Needed: the small gear between a gearmotor and a sweeping robot's side brush. Distances are from the motor's mounting face, along its shaft.

- Shaft: Ø10, 29 long, with a flat 1 deep from 8 to the end. The motor is bolted on a 4 mm plate, and the shaft passes through it.
- Motor: 300 rpm, 1.3 N m, 2.4 at peak, both ways. The brush should turn at 120 rpm.
- Mating wheel: acetal, 50 teeth, module 2, 20° pressure angle, centre distance 70. Its teeth lie from 24 to 32, and a web closes their far side at 32.
- The gear must come off the shaft for service.
- Fine dust gets in; there is no oil.

Centres of 70 mm and a 50-tooth wheel of module 2 leave 20 teeth for the pinion, which gives the 2.5:1 from 300 to 120 rpm. Twenty teeth at 20 degrees need no profile shift against undercut.

At peak the teeth carry 2.4 N m / 20 mm = 120 N. The gear's face is 8 mm wide and ends 1 mm short of the wheel's web, so 7 mm are in mesh and the root sees about 27 MPa. C45 takes that easily. I choose steel for the small gear because each of its teeth works 2.5 times as often as the wheel's, and it runs dry.

A hub of 22 mm makes the piece 19 long. Its 6 mm wall gives an M5 set screw about seven turns, and the screw bears on the shaft's flat. The blank is turned, the teeth are hobbed with the hub clear of the cutter, and a thin black finish leaves the fits alone.

The part in build123d (millimetres):

```python
"""Brush pinion. z = 0 is its toothed end, 31 from the motor's mounting face; +z points to the motor."""

from math import acos, cos, degrees, pi, radians, sin, tan
from build123d import *

def side(x):
    """The plane at x, drawn in y and z."""
    return Plane.YZ.offset(x)


def polar(r, angle, about=(0, 0)):
    return about[0] + r * cos(radians(angle)), about[1] + r * sin(radians(angle))


def discs(d, places=((0, 0),)):
    with BuildSketch() as sketch:
        with Locations(*places):
            Circle(d / 2)
    return sketch.sketch


MODULE = 2
PINION_TEETH = 20
PINION_W = 8
PINION_L = 19
PINION_HUB_D = 22
PINION_BORE = 10
SET_SCREW_H = 14
BACKLASH = 0.25


def gear_outline(teeth, root_r=0):
    """Involute spur teeth, 20 degrees; one tooth stands on +x."""
    pitch = MODULE * teeth / 2
    base, root, tip = pitch * cos(radians(20)), pitch - 1.25 * MODULE, pitch + MODULE

    def half_width(r):
        roll = acos(min(base / r, 1))
        return degrees((pi * MODULE / 2 - BACKLASH) / (2 * pitch) + tan(radians(20)) - radians(20) - tan(roll) + roll)

    radii = [root + (tip - root) * k / 5 for k in range(6)]
    with BuildSketch() as sketch:
        with BuildLine():
            for k in range(teeth):
                middle, step = 360 * k / teeth, 360 / teeth
                rising, falling = ([polar(r, middle + s * half_width(r)) for r in radii] for s in (-1, 1))
                Spline(*rising)
                ThreePointArc(rising[-1], polar(tip, middle), falling[-1])
                Spline(*falling)
                Line(falling[0], polar(root, middle + step - half_width(root)))
        make_face()
        if root_r:
            fillet(sketch.vertices().sort_by_distance((0, 0, 0))[:2 * teeth], root_r)
    return sketch.sketch


with BuildPart() as part:
    extrude(gear_outline(PINION_TEETH), PINION_W)
    extrude(discs(PINION_HUB_D), PINION_L)
    extrude(discs(PINION_BORE), PINION_L, mode=Mode.SUBTRACT)
    extrude(side(0) * discs(5, [(0, SET_SCREW_H)]), PINION_HUB_D, mode=Mode.SUBTRACT)

result = part.part
```
